- Keeps a positive and a negative battery plate apart in sulphuric acid, while letting ions through. Heights count from the plates' feet.
- Gap to fill: 3.6 mm, from the tube crowns of the positive to the flat face of the negative. It must stay tight.
- Positive: 19 upright tubes, 9.2 mm across at 9.5 mm pitch. Both plates are 180 mm wide, with active material up to 238 mm.
- Lead growth must not bridge the plates' edges.
- Jar: 192.5 mm wide inside at the feet.
- A guard closes the space 262 mm up.
- Acid must reach the positive, and gas must rise.
- 160,000 a year.

Ions need open pores and the acid rules out most cheap sheet, so the material is microporous rubber. The section is the same all the way up. That allows extruded strip, simply cut to 262 mm, which suits 160,000 a year.

A web 0.6 mm thick does the separating. Ribs stand 2.6 mm high on the positive side, leaving upright channels for acid and gas, and 0.5 mm high on the other. The total is 3.7 mm, so each separator is squeezed by 0.1 mm and its ribs take up the slack.

The 23 ribs stand at 8 mm pitch, out of step with the tubes at 9.5 mm. At equal pitch a small sideways shift could drop every rib between two tubes.

At 191 mm wide the sheet overhangs the plates by 5.5 mm a side, and still enters the jar with about 0.7 mm a side.

CAD program (CadQuery, mm):

```python
"""Separator."""

import cadquery as cq

SEPARATOR_T, WEB_T, BACK_RIB_H = 3.7, 0.6, 0.5  # 0.1 over the gap between two plates: the ribs give, and keep the pack tight
SEPARATOR_RIB_W = 1.5
SEPARATOR_RIB_PITCH = 8
SEPARATOR_RIBS = 23
SHEET_W, SHEET_H = 191, 262


def make_separator():
    # Microporous rubber; the tall ribs, at y = 0, are out of step with the tubes, so that some always bear on a crown
    web = (
        cq.Workplane("XY", origin=(0, SEPARATOR_T - BACK_RIB_H - WEB_T / 2, 0))
        .rect(SHEET_W, WEB_T)
        .extrude(SHEET_H)
    )
    ribs = (
        cq.Workplane("XY", origin=(0, SEPARATOR_T / 2, 0))
        .rarray(SEPARATOR_RIB_PITCH, 1, SEPARATOR_RIBS, 1)
        .rect(SEPARATOR_RIB_W, SEPARATOR_T)
        .extrude(SHEET_H)
    )
    return web.union(ribs)


result = make_separator()
```
